Pressed by a child's right thumb, this key makes a toy robot punch, and its purpose should be plain without words. Heights are from the joint between the controller's shells: the key slides in a round guide, 19.6 mm across at its narrowest, which ends at 5.4 mm and is 22 mm across outside; the shell's face is at 9 mm; and a slot 2.5 mm wide in the guide's lower side runs up to 7.3 mm and out to 12.1 mm from the axis. Below, a silicone dome with a flat head of 4.4 mm holds the key up at 4.2 mm and gives way by 1.1 mm. One goes into each of 200,000 controllers a year, dropped in from behind before the dome.

The key is a hollow ABS cap, 19.2 mm across, which leaves about 0.2 mm a side in the guide. Its top stands at 11.5 mm, 2.5 mm above the face, so it is still 1.4 mm proud when pressed. The upper edge is rounded for the thumb.

A flange, 21.2 mm across and 1.2 mm thick, meets the guide's end and keeps the key in against the dome's push. A stem in the middle, 2.6 mm across at its foot, presses on the dome's head, so the force stays central even when the thumb is off to one side.

The thumb must find the symbol upright, so a 2 mm lug runs in the guide's slot and stops the key turning. The symbol is a fist, raised 0.3 mm: it can be seen and felt, and needs no printing. Walls of 1.2 mm under the top and round the side draw straight out of a simple mould. A solid stem would be too thick for them: 2.8 mm across where it meets the top, over twice the wall, it would leave a sink mark in the middle of the fist. So the stem is a cross of two ribs, only 0.7 mm thick at the root, about 0.6 of the wall, and thinning to 0.5 mm at the foot so that they draw with the rest.

The part in build123d (millimetres):

```python
"""Right punch key."""

import math
from build123d import *

WALL = 1.5
RIB = 1.2
DRAFT = 1
PAD_FRONT = 9
PUNCH_D = 19.2
KEY_FOOT = 4.2
KEY_TOP = 11.5
KEY_FLANGE = 1
KEY_LUG = 2
SYMBOL = 0.3
FIST_SYMBOL = [(-1, -6.3), (4.4, -2.6), (5, 1.6), (2.2, 4.6), (0.6, 1.8), (-2.4, 2.4), (-6.2, -1.4)]


def tan(degrees):
    return math.tan(math.radians(degrees))


def oblong(at, width, height):
    return [(at[0] + u * width / 2, at[1] + v * height / 2) for u, v in ((-1, -1), (1, -1), (1, 1), (-1, 1))]


def beside(before, point, after, by):
    """A corner of a line, moved to the line's left."""
    a, b = (Vector(*point) - Vector(*before)).normalized(), (Vector(*after) - Vector(*point)).normalized()
    way = (a + b) * (by / (1 + a.dot(b)))
    return point[0] - way.Y, point[1] + way.X


def inset(points, by):
    following = [*points[1:], points[0]]
    turn = math.copysign(1, sum(a[0] * b[1] - a[1] * b[0] for a, b in zip(points, following)))
    return [beside(a, p, b, by * turn) for a, p, b in zip([points[-1], *points], points, following)]


def ring(points, z=0):
    return Wire.make_polygon([(x, y, z) for x, y in points])


def prism(points, z0, z1, draft=DRAFT):
    """An outline at z0, drawn to z1 with its draft."""
    if not draft:
        return Solid.extrude(Face(ring(points, z0)), (0, 0, z1 - z0))
    return Solid.make_loft([ring(points, z0), ring(inset(points, abs(z1 - z0) * tan(draft)), z1)], ruled=True)


GUIDE_Z = KEY_FOOT + RIB


def round_key(d):
    """A hollow cap with a flange, a lug against turning and a cross-shaped stem for the dome."""
    with BuildSketch(Plane.XZ, mode=Mode.PRIVATE) as section:
        Polygon((0, KEY_TOP - RIB), (d / 2 - RIB - 0.1, KEY_TOP - RIB), (d / 2 - RIB, KEY_FOOT), (d / 2 + KEY_FLANGE, KEY_FOOT), (d / 2 + KEY_FLANGE, GUIDE_Z), (d / 2, GUIDE_Z),
                (d / 2 - 0.1, KEY_TOP - 0.7), (d / 2 - 0.35, KEY_TOP - 0.2), (d / 2 - 0.9, KEY_TOP), (0, KEY_TOP), align=None)
    revolve(section.sketch, Axis.Z)
    # the stem's two ribs are 0.7 thick at the root, so that they don't sink the face
    add([prism(oblong((0, 0), *size), KEY_FOOT, KEY_TOP - RIB / 2, -DRAFT) for size in ((2.6, 0.5), (0.5, 2.6))])
    add(prism(oblong((0, -d / 2), KEY_LUG, 1.8), GUIDE_Z, PAD_FRONT - WALL - 0.4, 0))


with BuildPart() as key:
    round_key(PUNCH_D)
    add(prism(FIST_SYMBOL, KEY_TOP, KEY_TOP + SYMBOL, 0))
    with Locations(Pos(-2.6, 3.4) * Rot(0, 0, 45)), GridLocations(2.1, 0, 4, 1):
        add(prism(oblong((0, 0.6), 1.5, 3.4), KEY_TOP, KEY_TOP + SYMBOL, 0))

result = key.part
```
